Between a pair of disc springs and the soft rim of a PTFE valve diaphragm, something must pass on 385 N evenly without touching the part that flexes. The diaphragm lies in a 20 mm bore; from the back of its rim as datum, the thin web starts at about 18 mm diameter with a 1 mm fillet, arches up to 1.2 mm at 12 mm diameter, and its middle lifts by 0.3 mm. The springs press with an edge of 18 mm diameter, the part must follow them as the PTFE creeps, and with four valves in a pump 3,200 are needed each year.

Everything here is round, so the ring is turned from stainless 303, which cuts freely. Face, cone, edge and bore come from one chucking and run true to each other; only the back is faced afterwards.

The pressing face runs from 18 to 19.84 mm diameter. That is 55 mm², so 385 N gives 7 MPa on the rim. The outside has 0.08 mm play a side in the 20 mm bore and can follow the springs.

Inside the face a 45° cone rises 1 mm to a 16 mm bore. Its gap to the web opens from nothing at the rim to about 0.4 mm, and the arch moves freely within the bore.

The bore still leaves 1 mm of metal inside the springs' 18 mm edge. The springs press about 0.5 mm inside the middle of the pressing face; the 2.5 mm thickness resists the slight twist.

The model, in OpenSCAD:

```openscad
// Backing ring. Backs the diaphragm's rim, and brings the load of two disc springs to it; its cone stands clear of the web

$fn = 96;

SPIGOT_D = 20;
SPIGOT_PLAY = 0.08;
WEB_R = 9;
RING_BORE = 16;
RING_T = 2.5;

bore = RING_BORE / 2;
edge = SPIGOT_D / 2 - SPIGOT_PLAY;

rotate_extrude()
    polygon([
        [WEB_R, 0],
        [edge, 0],
        [edge, RING_T],
        [bore, RING_T],
        [bore, WEB_R - bore]
    ]);
```
